- This piece is the overhead track on which a lift table's deck rests on a wheel, one on each side of the deck.
- It bridges 540 mm between a cross rib and the deck's end frame, and is joined to both for good.
- The wheel is 80 mm in diameter and 41 mm wide. Measured from the rib, it rolls between 109 and 403 mm.
- Load: 7.3 kN upward from the wheel.
- Height is fixed at 60 mm, from the rolling surface up to the deck plate.
- Sideways, from the wheel's mid-plane: a 6 mm thick keeper, welded under the track, has its near face 33 mm outward. The deck's side frame begins 79 mm outward.
- Indoors; 12 a year.

With the wheel at mid-span, the track bends with 7.3 kN × 540 / 4 = 0.99 kN m. A 100 × 60 × 6 mm box section with its rounded corners has a modulus of about 30,400 mm³, so the stress is 32 MPa. The face under the wheel has less in hand. In S235 its 6 mm can take a plastic moment of 235 × 6² / 4 = 2,115 N mm per mm of width, and a plate pressed at one spot gives way at about 4π times that, 26.6 kN, or 3.6 times the load. S235 is enough, and sawing to 540 mm and drilling one hole are the only steps.

The 100 mm width takes both the wheel and the keeper on one face. The section's middle lies 21.5 mm outward of the wheel's. This leaves 7.5 mm to the side frame and puts the wheel close to the inner upright wall, which carries the load better than the middle of the 6 mm face.

The price of that position is the section's 12 mm corner radius: about 4 mm of the wheel's width runs over it without touching. A 4 mm hole in the side lets air out while the ends are welded shut.

The part in FreeCAD (millimetres):

```python
"""Track stringer.

It runs along x from the rib (x = 0) to the end frame, with z up. The origin is in the middle of the section:
the rolling surface is z = -30, and the wheel's mid-plane lies 21.5 from y = 0, toward the middle of the deck.
"""

import FreeCAD as App
import Part
from FreeCAD import Vector

BACK = Vector(0, 1, 0)
SKIRT = (60, 120, 5)
RIB = (40, 60, 3)
STRINGER = (100, 60, 6)
VENT = 4
DECK_AT = Vector(1600, 1130, 400)
DECK = (2400, 1600)
RIBS_X = (820, 1180, 1800, 2180)


def rounded_bar(length, width, height, radius):
    """A bar along x from x = 0, centred on the axis, with its long edges rounded."""
    bar = Part.makeBox(length, width, height, Vector(0, -width / 2, -height / 2))
    long_edges = [e for e in bar.Edges if abs(e.BoundBox.XLength - length) < 0.01]
    return bar.makeFillet(radius, long_edges)


STRINGER_X = (RIBS_X[-1] + RIB[0] / 2, DECK_AT.x + DECK[0] / 2 - SKIRT[0])
length = STRINGER_X[1] - STRINGER_X[0]

width, height, wall = STRINGER
tube = rounded_bar(length, width, height, 2 * wall)
tube = tube.cut(rounded_bar(length, width - 2 * wall, height - 2 * wall, wall))

mouth = Vector(min(length / 2, 360), width / 2, 0)
tube = tube.cut(Part.makeCylinder(VENT / 2, wall, mouth, -BACK))

result = tube
Part.show(result)
```
